A garden robot's side frame has an upper rail and a lower tube that carries the drive. This part joins them near the front end of the lower tube.

- Datum: the lower tube's axis in the part's middle plane, which stands across the robot.
- Lower tube: steel, 25 mm outside, level, running fore and aft.
- Rail: steel, 32 mm outside. Its axis passes 18 mm inboard and 78 mm above the datum. Towards the rear it climbs at 11° and runs inboard at 8°.
- Load: 200 N up or down, from peak drive torque and wheel shocks.
- Both tubes are weldable, and the frame is painted after joining.
- Outdoor use on damp grass.
- One on each side of the robot, the sides being mirror images: 2 a year.

Two tubes about 50 mm apart need a short strut that fits both. I cut it from 4 mm S235 plate by laser, so the curved ends come with the outline, and weld it in.

The post is 20 mm wide and leans inboard to follow the offset. Its foot is a 25 mm arc that sits on the lower tube. The rail crosses the plate at an angle, while the laser cuts square. The upper saddle therefore clears the rail's section at both faces of the plate. That also lets the same piece, turned round, fit the other side.

With 200 N acting 18 mm off line, bending is 3.6 N m. On a 20 × 4 mm section that gives 13.5 MPa, plus 2.5 MPa direct. Strength is ample; the width gives the welds length.

CAD program (OpenSCAD, mm):

```openscad
// Front post, as it stands on the left side. Origin on the lower tube's axis in the plate's rear face, 2 mm behind its middle plane; x outboard, y up, z forward.

$fn = 96;

SWIVEL_X = 258;
SWIVEL_Y = -522;
RAIL_D = 32;
TUBE_D = 25;
RAIL_BEND = 200;
RAIL_X = 217;
RAIL_PATH = [[SWIVEL_X, SWIVEL_Y, 256], [SWIVEL_X, -445, 284], [RAIL_X, -300, 305], [RAIL_X, -140, 344], [RAIL_X, -5, 312]];
PLATE_T = 4;
MOUNT_Z = 211;
LOWER_X = 237;
LOWER_Z = MOUNT_Z + PLATE_T + TUBE_D / 2;
POST_Y = -302;
POST_W = 20;

function unit(v) = v / norm(v);

// Height of the rail's axis on its two rear straights.
function rail_z(y) =
    let (i = y < RAIL_PATH[3].y ? 2 : 3, a = RAIL_PATH[i], b = RAIL_PATH[i + 1])
    a.z + (b.z - a.z) * (y - a.y) / (b.y - a.y);

// The rail's bend at corner i of its path, solid.
module rail_bend(i) {
    before = unit(RAIL_PATH[i] - RAIL_PATH[i - 1]);
    after = unit(RAIL_PATH[i + 1] - RAIL_PATH[i]);
    turn = acos(before * after);
    out = unit(before - after);
    along = unit(before + after);
    axis = cross(out, along);
    centre = RAIL_PATH[i] - out * RAIL_BEND / cos(turn / 2);

    multmatrix([
        [out.x, along.x, axis.x, centre.x],
        [out.y, along.y, axis.y, centre.y],
        [out.z, along.z, axis.z, centre.z],
        [0, 0, 0, 1]
    ])
        rotate([0, 0, -turn / 2])
            rotate_extrude(angle = turn, $fn = 360)
                translate([RAIL_BEND, 0])
                    circle(d = RAIL_D, $fn = 96);
}

// What the left rail takes from the post: its sections in both faces of the plate.
module rail_saddle(t) {
    for (h = [0, t])
        projection(cut = true)
            translate([0, 0, -h])
                rotate([-90, 0, 0])
                    translate([-LOWER_X, -(POST_Y + PLATE_T / 2), -LOWER_Z])
                        rail_bend(2);
}

top = [RAIL_X + 4 - LOWER_X, rail_z(POST_Y) - 8 - LOWER_Z];

linear_extrude(height = PLATE_T)
    difference() {
        polygon([
            [-POST_W / 2 - 1, 0],
            [POST_W / 2 - 1, 0],
            [top.x + POST_W / 2, top.y],
            [top.x - POST_W / 2, top.y]
        ]);
        circle(d = TUBE_D);
        rail_saddle(PLATE_T);
    }
```
